In the lift of an under-rack vehicle, a lever on each end of two rocking shafts turns a horizontal push into a vertical one. About the shaft's axis, a 16 mm pin for the lifting link sits at radius 60 and a 20 mm pin for the drive at radius 61.15, at right angles to it; the shaft's seat is 25 mm in diameter, plus 0.04 for a press fit, and 18 long between a shoulder and a circlip, with two opposite 8 mm keys that stand to radius 15.5, midway between the arms and opposite. The lever swings 30° either way, and a jam can load the drive pin with 8 kN and send about half of that torque along the shaft. The lift runs dry and unattended, and the yearly need is 2,000.

Both pins lie in one plane, so the lever can be a flat plate. I laser-cut it from S355, face it to 18 mm to fill the seat, and bore the three holes together, because their spacing sets the stroke.

The hub has a radius of 24, and straight tangents run from it to eyes of radius 16 and 18. A 14 mm round fills the inner corner between the arms. At 8 kN the drive arm brings 8,000 × 61.15 = 489 N m to the hub. Across the keyways, its weakest section, 18 × (48³ − 31.6³) / (6 × 48) = 4,940 mm³ is left, so the stress is about 99 MPa.

The bore is pressed onto the shaft, and the keyways back up the fit. They reach radius 15.8, which clears the keys by 0.3 and leaves 8.2 mm of hub outside them. Every bore has a 0.6 mm chamfer to start the pressed parts straight.

The model, in CadQuery:

```python
"""Bell crank."""

import math
import cadquery as cq

LEVER = 60
ARM = 61.15
LEVER_T = 18
LEVER_HUB_R = 24
EYE_R = 16
KNEE_R = 18
SHAFT_SEAT = 25
KEY = (8, 7, 14)
KEYWAY_TO = 15.8
PIN_D = 16
ROD_PIN_D = 20
LEAD_IN = 0.6  # chamfer at the mouth of every seat


def sin(a):
    return math.sin(math.radians(a))


def cos(a):
    return math.cos(math.radians(a))


def polar(r, a):
    return (r * cos(a), r * sin(a))


def bored(at, d, t):
    """A reamed or bored hole from z = 0 to t, with a lead-in at either end."""
    r = d / 2
    return (
        cq.Workplane("XZ")
        .polyline([(0, 0), (r + LEAD_IN, 0), (r, LEAD_IN), (r, t - LEAD_IN), (r + LEAD_IN, t), (0, t)])
        .close()
        .revolve(360, (0, 0, 0), (0, 1, 0))
        .translate((at[0], at[1], 0))
    )


def moved(point, at):
    return (point[0] + at[0], point[1] + at[1])


LEVER_PINS = [polar(LEVER, -45), polar(ARM, 45)]  # in the bell crank, whose keyways lie on x
eye, knee = LEVER_PINS

# A hub and two eyes, joined by their tangents; each tangent touches at this angle from its arm
eye_a = math.degrees(math.acos((LEVER_HUB_R - EYE_R) / LEVER))
knee_a = math.degrees(math.acos((LEVER_HUB_R - KNEE_R) / ARM))

# The inner tangents meet in the crook of the crank
low, high = 45 - knee_a, -45 + eye_a
crook = polar(LEVER_HUB_R / cos((high - low) / 2), (high + low) / 2)

crank = (
    cq.Workplane("XY")
    .moveTo(*polar(LEVER_HUB_R, -45 - eye_a))
    .lineTo(*moved(polar(EYE_R, -45 - eye_a), eye))
    .threePointArc(moved(polar(EYE_R, -45), eye), moved(polar(EYE_R, -45 + eye_a), eye))
    .lineTo(*crook)
    .lineTo(*moved(polar(KNEE_R, 45 - knee_a), knee))
    .threePointArc(moved(polar(KNEE_R, 45), knee), moved(polar(KNEE_R, 45 + knee_a), knee))
    .lineTo(*polar(LEVER_HUB_R, 45 + knee_a))
    .threePointArc((-LEVER_HUB_R, 0), polar(LEVER_HUB_R, -45 - eye_a))
    .close()
    .extrude(LEVER_T)
    .edges(cq.selectors.NearestToPointSelector((crook[0], crook[1], LEVER_T / 2)))
    .fillet(14)
)

crank = crank.cut(bored((0, 0), SHAFT_SEAT, LEVER_T))
for pin, d in zip(LEVER_PINS, (PIN_D, ROD_PIN_D)):
    crank = crank.cut(bored(pin, d, LEVER_T))
crank = crank.cut(
    cq.Workplane("XY").box(2 * KEYWAY_TO, KEY[0], LEVER_T, centered=(True, True, False))
)

result = crank
```
